- Holds a prosthetic finger against its drive pin, so that the motor also opens it. A knock on the finger's back may fold the finger shut against the spring.
- Datum: the knuckle pivot, a 3 mm pin; x toward the fingertip, y toward the palm.
- Free width on the pivot: 4. Links 1.5 thick run along its middle plane.
- The drive pin carries sleeves 4.5 across, beside the link. Its home is (5.2, 6.0); in a full knock it shifts within the finger to (10.0, 4.7), which is 24° about the pivot.
- Under the finger's back there is a surface to push on at (22, −5.45).
- The finger weighs 23 g, about 30 mm out. At least 20 Nmm is wanted at home.
- Greased, in a room that is open toward the palm; the finger's underside there runs from (6.1, 9.3) to (11.0, 7.5). 800 a year.

The finger's own weight gives 23 g × 30 mm, or 7 Nmm, so 20 Nmm keeps the pin home with margin. A torsion spring round the pivot needs no room of its own. With 0.8 wire on a 2.05 mean radius, its bore of 3.3 clears the 3 mm pin, and 3.7 turns are 3.8 wide in the 4 mm gap.

The rate is about 1.1 Nmm per degree. Free, the legs stand 88° apart; fitted, they are pressed together by 25°, to the 63° drawn, and give 28 Nmm, and a full knock adds 24°, to some 55 Nmm. That is 32 × 55 / (π × 0.8³) = 1,090 MPa before the curvature is counted: hard stainless spring wire, but only for rare knocks. The load opens the coil, so the spring must be stress-relieved after coiling, or the stresses left in the wire add to these.

The legs leave at opposite ends of the coil, 1.5 either side of the middle plane, and so pass beside the links. One is 12 long, as the drive pin moves out to 11 from the pivot: it still reaches 1 past the pin in a full knock, and at home it ends 0.7 inside the finger's underside. At 13.5 its end would stand 0.7 out, where it can scratch or snag. The other reaches the finger's back at x 22.

The part in build123d (millimetres):

```python
"""Return spring, drawn as fitted; free, its legs stand 25° further apart. It rides with the segment and keeps the slot pin home, so the motor also opens the finger; only a knock bends it further."""

import math
from build123d import *

CUT = Mode.SUBTRACT
Z = Vector(0, 0, 1)


def spot(radius, angle, about=(0, 0)):
    return about[0] + radius * math.cos(math.radians(angle)), about[1] + radius * math.sin(math.radians(angle))


BUSH_D = 4.5
CRANK = (5.2, 6)
SPRING_WIRE, SPRING_R, SPRING_COILS, SPRING_PITCH = 0.8, 2.05, 3, 0.82
SPRING_FOOT, SPRING_ARM = (22, -5.45), 12  # where one leg bears on the segment, and the length of the one that presses the slot pin, which ends inside the finger


def rod(at, along, d, length, mode=Mode.ADD):
    return extrude(Face(Wire.make_circle(d / 2, Plane(at, z_dir=along))), length, mode=mode)


def drill(at, along, d, depth):
    return rod(at, along, d, depth, CUT)


def spring_legs():
    """Length and heading of the return spring's two legs, along the wire: from the slot pin's spacer, and to the segment's back."""
    x, y = SPRING_FOOT[0], SPRING_FOOT[1] + SPRING_WIRE / 2
    foot = math.sqrt(x * x + y * y - SPRING_R ** 2)
    arm = math.atan2(CRANK[1], CRANK[0]) - math.asin(((BUSH_D + SPRING_WIRE) / 2 - SPRING_R) / math.hypot(*CRANK))
    return (SPRING_ARM, 180 + math.degrees(arm)), (foot, math.degrees(math.atan2(y, x) - math.atan2(SPRING_R, foot)))


(back, arrive), (front, leave) = spring_legs()
half = (SPRING_COILS + (arrive - leave) / 360) * SPRING_PITCH / 2
with BuildPart() as spring:
    rod((0, 0, -half - SPRING_WIRE / 2 - 0.01), Z, 2 * SPRING_R + SPRING_WIRE + 0.02, 2 * half + SPRING_WIRE + 0.02)
    drill((0, 0, -3), Z, 2 * SPRING_R - SPRING_WIRE - 0.02, 6)
    rod((*spot(SPRING_R, arrive + 90), -half), spot(-1, arrive), SPRING_WIRE, back)
    rod((*spot(SPRING_R, leave + 90), half), spot(1, leave), SPRING_WIRE, front)

result = spring.part
```
